Close the underside of a small servo, 23 × 12 mm in plan, from its base at z = 0 to the joint with the case above at z = 8.6 mm. Inside are a motor 12 mm across at x = −5 (from the body's middle), ending at z = 3.4, and a circuit board of 20.2 × 10.2 × 0.6 mm with its underside at 1.4, hung from two motor pins that reach down to 1.0 and needing support at its +x end; two lips of the upper case, 10.54 mm over their outer faces, reach 0.8 mm down into this part. Four M1.2 screws come from above at x ±10.4, y ±4.9, end at z = 5.0 and clamp the whole case, and a grommet with a neck 5.4 mm wide and 2.9 mm high, which the closed case must squeeze by 0.3 mm onto the lead, grooved for a 1.2 mm wall, leaves the +x end centred at z = 7.3; the yearly need is 5,000.

The screws end in this part, so it needs metal that holds a fine thread. Milled 6061-T6 gives each M1.2 screw 3.6 mm of engagement, three diameters.

The cavity is 10.6 mm wide, which leaves 0.7 mm side walls and 0.03 mm a side round the lips. Its corners at the lead's end have a radius of 3 mm; this keeps about 0.45 mm of metal between cavity and screw threads. Above z = 3.3 the cavity opens to 12.1 mm for the motor, breaks through the long faces and is finished as two windows 3.6 mm wide.

The floor is 0.6 mm thick and lies 0.4 mm below the motor's pins, with room for an insulating film. At the lead's end a ledge at z = 1.4 carries the board. A notch 5.4 × 2.6 mm, open at the top, lets the cup slide up over the grommet's neck.

The model, in build123d:

```python
"""Bottom cup."""

from build123d import *

LENGTH = 23
WIDTH = 12
CORNER_R = 0.8
LOW_SEAM = 8.6
EDGE = 0.2
FINE_EDGE = 0.1
WINDOW_W = 3.6
WINDOW_SILL = 3.3
SCREW_X = 10.4
SCREW_Y = 4.9
SCREW_D = 1.2
SCREW_PITCH = 0.25
CUP_THREAD, CUP_DRILL = 4.2, 5.2
CORNERS = [(sx * SCREW_X, sy * SCREW_Y) for sx in (-1, 1) for sy in (-1, 1)]
MOTOR_X = -5
DECK_UNDER = 18.4
MOTOR_L = 15
MOTOR_BORE = 12.1
STANDOFF_L = 1.4
END_WALL_X = 10.3
CUP_Y, CUP_R, FLOOR = 5.3, 3, 0.6
BOARD_T = 0.6
LEDGE_X, LEDGE_Z = 9.7, DECK_UNDER - MOTOR_L - STANDOFF_L - BOARD_T  # the board rests on three points: both terminals, and this ledge at its far end
NOTCH_W = 5.4
NOTCH_H = 2.6
DOWN = (Align.CENTER, Align.CENTER, Align.MAX)


def level(z):
    return Plane.XY.offset(z)


def cup_room(inset=0, end=END_WALL_X):
    """Round under the motor, square at the cable end."""
    with BuildSketch(mode=Mode.PRIVATE) as outline:
        with Locations((MOTOR_X, 0)):
            Rectangle(end - inset - MOTOR_X, 2 * (CUP_Y - inset), align=(Align.MIN, Align.CENTER))
        fillet(outline.vertices().group_by(Axis.X)[-1], CUP_R - inset)
        with Locations((MOTOR_X, 0)):
            Circle(CUP_Y - inset)
    return outline.sketch


with BuildPart() as cup:
    with BuildSketch():
        RectangleRounded(LENGTH, WIDTH, CORNER_R)
    extrude(amount=LOW_SEAM)
    chamfer(cup.edges().group_by(Axis.Z)[0], EDGE)
    chamfer(cup.edges().group_by(Axis.Z)[-1], FINE_EDGE)
    # The board's cable end lies on a ledge above the floor
    with BuildSketch(level(FLOOR)):
        add(cup_room(end=LEDGE_X))
    extrude(amount=LOW_SEAM, mode=Mode.SUBTRACT)
    with BuildSketch(level(LEDGE_Z)):
        add(cup_room())
    extrude(amount=LOW_SEAM, mode=Mode.SUBTRACT)
    with BuildSketch(level(WINDOW_SILL)):
        with Locations((MOTOR_X, 0)):
            Circle(MOTOR_BORE / 2)
            Rectangle(WINDOW_W, 2 * WIDTH)
    extrude(amount=LOW_SEAM, mode=Mode.SUBTRACT)
    with Locations((END_WALL_X, 0, LOW_SEAM)):
        Box(2 * CUP_R, NOTCH_W, NOTCH_H, align=DOWN, mode=Mode.SUBTRACT)
    with Locations(*[(x, y, LOW_SEAM) for x, y in CORNERS]):
        Hole(SCREW_D / 2, CUP_THREAD)
        Hole((SCREW_D - SCREW_PITCH) / 2, CUP_DRILL)

result = cup.part
```
